Design the seat for the battery bay's cover on an unmanned aircraft. Distances run aft from the nose, heights from the wing's chord plane.

- The flush cover is 2.2 mm thick. Its half width is 41 mm from 268 to 320, 88 to 421, 57 to 484, then tapers to 54 at 496 and stays so to 562. Eight M3 countersunk screws: ±34 at 275, ±80 at 329, ±79 at 413, ±47.5 at 554.
- The skin round it is 1.2 mm thick, to the given surface.
- A battery 82 mm wide, its corners rounded to 3 mm, lifts out between 336 and 552.
- Bay walls stand with inner faces at ±52, tops at 33. A cross frame stands at 566 to 570, also 33 high.
- Behind the cover, a parachute door's front edge rests on a sponge strip 2.8 mm wide, squeezed to 2.5 mm.
- Two 2 mm parachute cords start on 4 mm pins at 505, height 39, and run aft at ±56. Each pulls 500 N aft and up, and must lift out freely. An anchor, a 2 mm steel plate on the wall's inner face, holds the inner end of each pin.

Rain must stay out; what runs down behind the cross frame leaves by a drain in the belly. 60 a year.

This part has to follow a doubly curved skin, seal a cross-shaped cover and let two cords tear free beside it. One sintered PA12 piece does all three without tooling.

A band 2.5 mm thick is bonded under the skin and reaches 6 mm beyond most of the cover's edge. Inside the opening it steps down to a 5 mm ledge, so the cover lies flush. A groove 0.7 mm deep holds a poured gasket. The eight bosses are 9 mm across for M3 inserts, because this cover comes off at every battery change. They lie inside the gasket and their bores are open below, so as drawn rain can seep in past all eight screws. Before it is made, change these to M3 countersunk sealing screws, with an O-ring under the head.

Along the battery the opening is at least 98 mm wide, except at the two rear bosses, which just clear the pack's rounded corners. So the 82 mm pack passes.

The cords lie in troughs 3 mm wide, open above and outside the gasket, so they can leave without disturbing the seal. Each trough is open at its rear end and drains there. The outboard end of each pin screws into an insert in the trough's thickened wall. Feet on the cross frame and the walls carry load down into the plywood.

CAD program (FreeCAD, mm):

```python
"""Cover frame."""

import math

import FreeCAD as App
import Part
from FreeCAD import Vector

GLUE = 0.1
GAP = 0.6  # round every cover
PLY, FRAME = 3, 4
SHELL = 1.2
COVER, COAMING = 2.2, 3.8  # depth under the skin of a cover's inner face, and of the frame that it lies on
GASKET_GROOVE = 0.7
GASKET_EDGES = (0.5, -2.3)
DRAFT = 3
CENTRE_FOIL = (200, 500, 0.13, 0.15, 1.0)
ROOT_FOIL = (299, 430, 0.13, 0.15, 1.0)
JOINT_X = 225
HULL = [(156, 66, 66, 66, 2, 2), (200, 65, 66, 75, 2.2, 2.3), (270, 65, 65, 90, 3, 3.1), (340, 66, 64, 96, 3.6, 3.8),
        (560, 68, 63, 96, 3.7, 3.8), (700, 70, 62, 86, 3.4, 3.4), (785, 69, 60, 75, 3.1, 3.1), (870, 62, 56, 63, 3, 2.8),
        (962, 56, 51, 52, 2.8, 2.5), (1005, 48, 46.5, 46, 2.4, 2.3), (1052, 41, 41, 41, 2, 2), (1114, 35, 35, 35, 2, 2)]
RING_Y, CONE_Y, TAIL_Y = HULL[0][0], HULL[-4][0], HULL[-1][0]
FILLET_X, FILLET_FROM, FILLET_TO = 104, 184, 709  # where the wing fillet leaves the stub, and its ends on the fuselage
FILLET_RISE, FILLET_DROP, FILLET_AFT = 1.3, 2.1, 15
DOOR_Y, DOOR_END = 562, 954
COVER_PLAN = [(41, 268), (41, 320), (88, 320), (88, 421), (57, 421), (57, 484), (54, 496), (54, DOOR_Y - GAP / 2)]
DOOR_PLAN = [(54, DOOR_Y + GAP / 2), (54, 790), (42, DOOR_END)]
COVER_FRAME_END, COVER_GASKET_IN = 571, 1.2  # the gasket lies so much further in from the cover's edge than GASKET_EDGES says
DAM_END = 945
SEAL_GROOVE = 2.5
SEAL_EDGES = (-0.9, -3.7)
SEAL_BED = 6
COVER_SCREWS = [(34, 275), (80, 329), (79, 413), (47.5, 554)]
CORNER, LAND, LAP = 4, 5, 6  # corner radius; width of the ledge, and of the frame's bond to the skin
BAY_FRAME_Y = 566
FRAME_TOP = 33
WALL_X = 53.5
BRIDLE_WAY = 6  # between the cover's frame and the door's, the bridle's two cords cross into the parachute's bay
ANCHOR_Y = 505
ANCHOR_Z = 20
ANCHOR_EYE = 19
ANCHOR_T = 2
BRIDLE_PIN_D = 4
BRIDLE_PIN_LENGTH = 10
TROUGH_W = 3
TROUGH_FROM = 497
TROUGH_WALL = 1.5
TROUGH_BRIM = 42.5
UPPER, LOWER = 1, -1


def sin(degrees):
    return math.sin(math.radians(degrees))


def cos(degrees):
    return math.cos(math.radians(degrees))


def tan(degrees):
    return math.tan(math.radians(degrees))


def steps(start, end, count):
    return [start + (end - start) * k / count for k in range(count + 1)]


def row_at(rows, at):
    """The row between the given ones, on curves that never overshoot them."""
    rates = [[(v - u) / (b[0] - a[0]) for u, v in zip(a, b)] for a, b in zip(rows, rows[1:])]
    slopes = [rates[0], *([2 * p * q / (p + q) if p * q > 0 else 0 for p, q in zip(a, b)] for a, b in zip(rates, rates[1:])), rates[-1]]
    k = min(max(sum(r[0] <= at for r in rows) - 1, 0), len(rows) - 2)
    h = rows[k + 1][0] - rows[k][0]
    t = (at - rows[k][0]) / h
    return [(1 + 2 * t) * (1 - t) ** 2 * a + t * (1 - t) ** 2 * h * p + t * t * (3 - 2 * t) * b + t * t * (t - 1) * h * q
            for a, b, p, q in zip(rows[k], rows[k + 1], slopes[k], slopes[k + 1])][1:]


def foil(section, u, face, edge):
    """y and z on a wing section: NACA four-digit thickness on a reflexed camber line. u runs from 0 to 1 as the root of the chord's share."""
    lead, chord, thick, camber, reflex = section
    s = u * u
    half = 5 * thick * (0.2969 * u - 0.126 * s - 0.3516 * s ** 2 + 0.2843 * s ** 3 - 0.1036 * s ** 4)
    return lead + chord * s, chord * (camber * s * (1 - s) * (1 - s / reflex) + face * half) + face * edge * s


def stub_at(x, u, face):
    centre, root = Vector(0, *foil(CENTRE_FOIL, u, face, SHELL + 0.3)), Vector(JOINT_X, *foil(ROOT_FOIL, u, face, SHELL + 0.3))
    return centre + (root - centre) * (x / JOINT_X)


def hull_at(y, u, face):
    """A point of the fuselage: u runs from its right side over the top or the belly to its left."""
    half, top, bottom, *square = row_at(HULL, y)
    high, n = (top, square[0]) if face == UPPER else (bottom, square[1])
    c, s = cos(180 * u), sin(180 * u)
    r = (abs(c) ** n + abs(s) ** n) ** (-1 / n)
    return Vector((half - tan(DRAFT) * min(n - 2, 1) * high * s * r) * c * r, y, face * high * s * r)


def hull_side(y, z):
    """The fuselage's half width at a height."""
    half, top, bottom, *square = row_at(HULL, y)
    high, n = (top, square[0]) if z > 0 else (bottom, square[1])
    return (half - tan(DRAFT) * min(n - 2, 1) * abs(z)) * (1 - abs(z / high) ** n) ** (1 / n)


def fillet_at(t, u, face):
    """The wing fillet: a parabola from the stub (t = 0) to just under the fuselage's skin (t = 1)."""
    s, foot = u * u, stub_at(HULL[0][1], u, face)
    y = FILLET_FROM + (FILLET_TO - FILLET_FROM) * s
    z = foot.z * (FILLET_RISE if face == UPPER else FILLET_DROP) + (face == UPPER) * FILLET_AFT * 10 * s ** 3 * (1 - s)
    slope = hull_side(y, z - 0.5) - hull_side(y, z + 0.5)
    corner = stub_at(hull_side(y, z) + slope * (z - foot.z) + 1, u, face)
    skin = Vector(hull_side(y, z) - 1.2 * math.hypot(1, slope), y, z)
    return stub_at(FILLET_X, u, face) * (1 - t) ** 2 + corner * (2 * t * (1 - t)) + skin * (t * t)


def normal_at(surface, at, u, face):
    """Points out of the surface."""
    along = surface(at + 1e-3, u, face) - surface(at - 1e-3, u, face)
    across = surface(at, u + 1e-4, face) - surface(at, u - 1e-4, face)
    along.normalize()
    across.normalize()
    normal = along.cross(across)
    normal.normalize()
    return normal * (-face if surface is fillet_at else face)


def under(surface, at, u, face, inset):
    """The point inset under a surface, within the plane of its section."""
    point, normal = surface(at, u, face), normal_at(surface, at, u, face)
    if surface is fillet_at:
        return point - normal * inset
    square = Vector(0, 1, 0) if surface is hull_at else Vector(1, 0, 0)
    lean = normal.dot(square)
    return point - (normal - square * lean) * (inset / (1 - lean * lean))


def spline(points):
    curve = Part.BSplineCurve()
    curve.interpolate(Points=points, Parameters=[float(k) for k in range(len(points))])
    return curve.toShape()


def wing_loop(upper, lower, rounded=0.0):
    """A closed section from its two faces, each from the leading edge aft; the trailing edge is square, or rounded so far beyond them."""
    if rounded:
        tail = spline([upper[-1], (upper[-1] + lower[-1]) * 0.5 + Vector(0, rounded, 0), lower[-1]])
    else:
        tail = Part.makeLine(upper[-1], lower[-1])
    return Part.Wire([spline(upper), tail, spline([*lower[:0:-1], upper[0]])])


def wing_points(surface, at, inset=0.0, end=1.0):
    return [[under(surface, at, u, face, inset) for u in steps(0, math.sqrt(end), 16)] for face in (UPPER, LOWER)]


def hull_loop(y, inset=0.0):
    upper, lower = ([under(hull_at, y, u, face, inset) for u in steps(0, 1, 18)] for face in (UPPER, LOWER))
    upper[0], upper[-1] = (Vector(p.x, y, 0) for p in (upper[0], upper[-1]))
    return Part.Wire([spline(upper), spline([upper[-1], *lower[-2:0:-1], upper[0]])])


def chained(*runs):
    """One solid from lofts that follow each other, each starting on the section where the last one ends."""
    faces = [face for run in runs for face in Part.makeLoft(run, False, len(run) == 2, False, 8).Faces]
    skin = Part.Compound([Part.Face(runs[0][0]), Part.Face(runs[-1][-1]), *faces])
    skin.sewShape()
    solid = Part.Solid(skin.Shells[0])
    if solid.Volume < 0:
        solid.reverse()
    return solid


def hull(inset=0.0):
    """The fuselage, or the room that lies inset under its skin; it runs a little past both ends."""
    return Part.makeLoft([hull_loop(y, inset) for y in steps(RING_Y - 6, TAIL_Y + 6, 27)], True, False, False, 8)


def stub(inset=0.0):
    """The right wing stub with its fillet, or the room inside it; it runs a little past the joint."""
    end, rounded = 1 - (SHELL + 9 * max(inset - SHELL, 0)) / ROOT_FOIL[1], 0 if inset else SHELL + 0.2
    rings = [wing_points(fillet_at, t, inset, end) for t in steps(0, 1, 6)]
    loops = [wing_loop(*ring, rounded) for ring in rings]
    rib = wing_loop(*wing_points(stub_at, JOINT_X + 5, inset, end), rounded)
    buried = wing_loop(*([Vector(20, p.y, p.z) for p in side] for side in rings[-1]), rounded)
    return chained([rib, loops[0]], loops, [loops[-1], buried])


def centre_body(inset=0.0):
    """Fuselage and both stubs as one solid, or the room inside."""
    right = stub(inset)
    return hull(inset).fuse([right, right.mirror(Vector(0, 0, 0), Vector(1, 0, 0))]).Solids[0]


RIGHT, LEFT = 1, -1
SIDES = (RIGHT, LEFT)


def facing(origin, way):
    """A place whose z points that way."""
    return App.Placement(origin, App.Rotation(Vector(1, 0, 0), Vector(0, 1, 0), way, "ZYX"))


def both(*places):
    """Places on both sides, from the origins and directions of those on the right."""
    return [facing(Vector(side * p.x, p.y, p.z), Vector(side * way.x, way.y, way.z)) for side in SIDES for p, way in places]


def block(x0, x1, y0, y1, z0, z1):
    return Part.makeBox(x1 - x0, y1 - y0, z1 - z0, Vector(x0, y0, z0))


def barrel(place, diameter, start, end):
    """A cylinder along the place's z."""
    cylinder = Part.makeCylinder(diameter / 2, end - start, Vector(0, 0, start))
    cylinder.Placement = place
    return cylinder


def barrels(places, diameter, start, end):
    return [barrel(place, diameter, start, end) for place in places]


def prism(face, low=-150, high=150):
    return face.translated(Vector(0, 0, low)).extrude(Vector(0, 0, high - low))


def plan(half, grow=0.0, radius=CORNER):
    """A symmetric outline from its right half, with round corners."""
    points = [Vector(x, y, 0) for x, y in [*half, *((-x, y) for x, y in reversed(half))]]
    ways = [b - a for a, b in zip(points, points[1:] + points[:1])]
    for way in ways:
        way.normalize()
    arcs = []
    for point, before, after in zip(points, ways[-1:] + ways[:-1], ways):
        out = Vector(before.y + after.y, -before.x - after.x, 0)
        corner = point + out * (grow / (1 + before.dot(after)))
        bend = before.getAngle(after) / 2
        reach = radius * math.tan(bend)
        inward = after - before
        inward.normalize()
        arcs.append((corner - before * reach, corner + inward * (radius / math.cos(bend) - radius), corner + after * reach))
    edges = []
    for arc, following in zip(arcs, arcs[1:] + arcs[:1]):
        edges += [Part.Arc(*arc).toShape(), Part.makeLine(arc[2], following[0])]
    return Part.Face(Part.Wire(edges))


def on_skin(body, x, y, sunk=0.0):
    """The point where a line from above meets a body, sunk so far, and the surface's normal there."""
    line = Part.makeLine(Vector(x, y, 200), Vector(x, y, 0))
    hit = max((v.Point for v in line.common(body).Vertexes), key=lambda p: p.z)
    face = min(body.Faces, key=lambda f: f.distToShape(Part.Vertex(hit))[0])
    normal = face.normalAt(*face.Surface.parameter(hit))
    normal = normal if normal.z > 0 else normal * -1
    return hit - normal * sunk, normal


BACK = (5, 150)
TROUGH_X = COVER_PLAN[-1][0] + GAP + TROUGH_W / 2
OPENING = [*((x + GAP, y + GAP * k) for (x, y), k in zip(COVER_PLAN, (-1, -1, -1, 1, 1))), (TROUGH_X + TROUGH_W / 2, COVER_FRAME_END + BRIDLE_WAY),
           (DOOR_PLAN[0][0] + GAP, COVER_FRAME_END + BRIDLE_WAY + 8), (DOOR_PLAN[1][0] + GAP, DOOR_PLAN[1][1]), (DOOR_PLAN[2][0] + GAP, DOOR_END), (DOOR_PLAN[2][0] + GAP + 1, CONE_Y + 12)]


def cover_screws():
    body = centre_body()
    return both(*(on_skin(body, x, y, sunk=0.1) for x, y in COVER_SCREWS))


INSERT_DEEP = COVER + 0.4  # a cover's insert lies so far under its screw's head


def coaming(body, outside, opening, screws):
    """A frame bonded under the skin round an opening, with a ledge for the cover and a boss for each screw."""
    ring = prism(outside, *BACK).common(body(SHELL + GLUE)).cut(body(COAMING)).cut(prism(opening))
    return ring.fuse(barrels(screws, 9, -INSERT_DEEP - 5.5, -COVER + 0.5)).removeSplitter()


def ledge(body, outline):
    """What sinks the part of a coaming that lies in the skin's opening by the cover's thickness."""
    return prism(outline, *BACK).cut(body(COVER))


def gasket_band(body, outline, grow=0.0):
    """What lies above the floor of a gasket's groove; outline gives the cover's plan, grown by so much."""
    outer, inner = (prism(outline(edge + k * grow), *BACK) for edge, k in zip(GASKET_EDGES, (1, -1)))
    return outer.cut(inner).cut(body(COVER + GASKET_GROOVE))


def cover_plan(grow):
    return plan(COVER_PLAN, grow - COVER_GASKET_IN)


def seal_band(front, back, grow=0.0):
    """What lies above the floor of the door seal's groove, between two stations."""
    (x0, knee), (x1, end) = DOOR_PLAN[1:]
    outline = [*DOOR_PLAN[:2], (x1 + (x0 - x1) * (end - DAM_END) / (end - knee), DAM_END)]
    outer, inner = (prism(plan(outline, edge + k * grow), *BACK) for edge, k in zip(SEAL_EDGES, (1, -1)))
    return outer.cut(inner).common(block(-80, 80, front, back, *BACK)).cut(hull(COVER + SEAL_GROOVE))


PIN_X = WALL_X - PLY / 2 - ANCHOR_T
SEAT_X = PIN_X + BRIDLE_PIN_LENGTH + 4
BRIDLE_PINS = both((Vector(PIN_X, ANCHOR_Y, ANCHOR_Z + ANCHOR_EYE), Vector(1, 0, 0)))  # their z points outboard from the anchor's inner face
BRIDLE_INSERTS = both((Vector(SEAT_X, ANCHOR_Y, ANCHOR_Z + ANCHOR_EYE), Vector(1, 0, 0)))

outside = [*((x + k, y + j) for (x, y), k, j in zip(COVER_PLAN, (LAP, LAP, 3, 3, LAP), (-LAP, -LAP, -LAP, LAP, LAP))), (COVER_PLAN[4][0] + LAP, COVER_FRAME_END)]
inner, outer, sole = WALL_X - PLY / 2 + GLUE, TROUGH_X + TROUGH_W / 2, FRAME_TOP + GLUE
screws = cover_screws()

frame = coaming(centre_body, plan(outside), plan(COVER_PLAN, -LAND, 6), screws)
bed = block(-inner - 1, inner + 1, DOOR_Y - 0.5, COVER_FRAME_END, *BACK).common(hull(COVER + 1)).cut(hull(SEAL_BED))
frame = frame.fuse(bed).removeSplitter()

foot_room, trough_room = hull(COVER + 0.6), centre_body(SHELL + GLUE + 0.2)
for side in SIDES:  # a foot on the bay frame, and the bridle's trough on the bay wall, which drains behind the frame
    foot = block(*sorted((side * 42, side * (inner + 1))), BAY_FRAME_Y, BAY_FRAME_Y + FRAME, sole, 70)
    frame = frame.fuse(foot.common(foot_room)).removeSplitter()
    trough = block(*sorted((side * inner, side * (outer + TROUGH_WALL))), TROUGH_FROM - 4, COVER_FRAME_END, sole, 70)
    seat = block(*sorted((side * outer, side * SEAT_X)), ANCHOR_Y - 6, ANCHOR_Y + 6, sole, 70)
    frame = frame.fuse(trough.fuse(seat).removeSplitter().common(trough_room)).removeSplitter()

frame = frame.cut(ledge(centre_body, plan(OPENING, 0.2)))
frame = frame.cut([block(side * TROUGH_X - TROUGH_W / 2, side * TROUGH_X + TROUGH_W / 2, TROUGH_FROM, COVER_FRAME_END + 1, sole + TROUGH_WALL, 70) for side in SIDES])
frame = frame.cut([block(*sorted((side * (outer - 0.1), side * 80)), ANCHOR_Y + 15, COVER_FRAME_END + 1, TROUGH_BRIM, 70) for side in SIDES])
frame = frame.cut([gasket_band(centre_body, cover_plan, GLUE), seal_band(DOOR_Y, COVER_FRAME_END + 1, GLUE)])
frame = frame.cut(barrels(BRIDLE_PINS, BRIDLE_PIN_D + 0.1, 0, BRIDLE_PIN_LENGTH))
frame = frame.cut(barrels(BRIDLE_INSERTS, 4, -4, 6))
frame = frame.cut(barrels(screws, 4, -INSERT_DEEP - 6, 0))

result = frame.removeSplitter()
Part.show(result)
```
